This part carries a valve positioner above an air actuator. The datum is the actuator's flat top at its shaft axis: four M5 threads lie at 80 x 30 mm, and the shaft rises through the middle with a 42 mm indicator that must stay visible from the front. The positioner comes with its own channel, 95 mm wide, whose vertical outer faces stand 77.75 mm to the left and 107.75 mm to the right. Each face has M5 threads 36 mm either side of centre and 35 mm up, and the height must be adjustable downward. The unit weighs about 3 kg, but people will lift the whole 10 kg valve by it. It is used outdoors; 3,000 a year.

A U bent from one strip suits this: two bends, no welds, and open at front and back so that the indicator shows. I use 3 mm S235, cut flat with all its holes, bent to a 3 mm inner radius and painted black.

The legs' inner faces stand at 78 and 108 mm, which leaves 0.25 mm a side for the channel to slide in. They are 45 mm high. Each has two upright slots, 5.5 mm wide and 28 mm long, so the positioner can be set to the shaft's height before the screws are tightened.

The base has a 72 mm window for the indicator and four 5.5 mm holes; about 4 mm of metal stays between window and holes.

If all 100 N of a lift hangs on the farther leg, the lever to the screw line is 69.5 mm. The section there, less two holes, is 84 mm wide: 6,950 / (84 x 3² / 6) = 55 MPa.

The part in CadQuery (millimetres):

```python
"""Lower bracket."""

import cadquery as cq

BRACKET_SCREWS = (80, 30)  # VDI/VDE 3845, M5 at 80 x 30
BRACKET_T = 3
BRACKET_BEND = 3
BRACKET_HALF = 47.5
BRACKET_LEFT = -81
BRACKET_RIGHT = 111
LOWER_LEG = 45
LEG_SLOT_Y = 36
LEG_SLOT = (13, 41, 5.5)
BRACKET_WINDOW_R = 36
BRACKET_HOLE = 5.5
LEG_CORNER = 3


def bent_block(left, right, bottom, top, radius):
    """A block across the bracket's width, with its two lower bends rounded."""
    return (
        cq.Workplane("XY", origin=((left + right) / 2, 0, bottom))
        .box(right - left, 2 * BRACKET_HALF, top - bottom, centered=(True, True, False))
        .edges("|Y and <Z")
        .fillet(radius)
    )


def channel(left, right, leg):
    """A bent U that stands on z = 0, with rounded corners on its legs."""
    t, r = BRACKET_T, BRACKET_BEND
    return (
        bent_block(left, right, 0, leg, r + t)
        .cut(bent_block(left + t, right - t, t, leg, r))
        .edges("|X and >Z")
        .fillet(LEG_CORNER)
    )


low, high, width = LEG_SLOT

window = cq.Workplane("XY").circle(BRACKET_WINDOW_R).extrude(BRACKET_T)
screws = (
    cq.Workplane("XY")
    .rarray(*BRACKET_SCREWS, 2, 2)
    .circle(BRACKET_HOLE / 2)
    .extrude(BRACKET_T)
)
slots = (
    cq.Workplane("YZ")
    .pushPoints([(y, (low + high) / 2) for y in (-LEG_SLOT_Y, LEG_SLOT_Y)])
    .slot2D(high - low, width, 90)
    .extrude(BRACKET_RIGHT, both=True)
)

result = (
    channel(BRACKET_LEFT, BRACKET_RIGHT, LOWER_LEG)
    .cut(window)
    .cut(screws)
    .cut(slots)
)
```
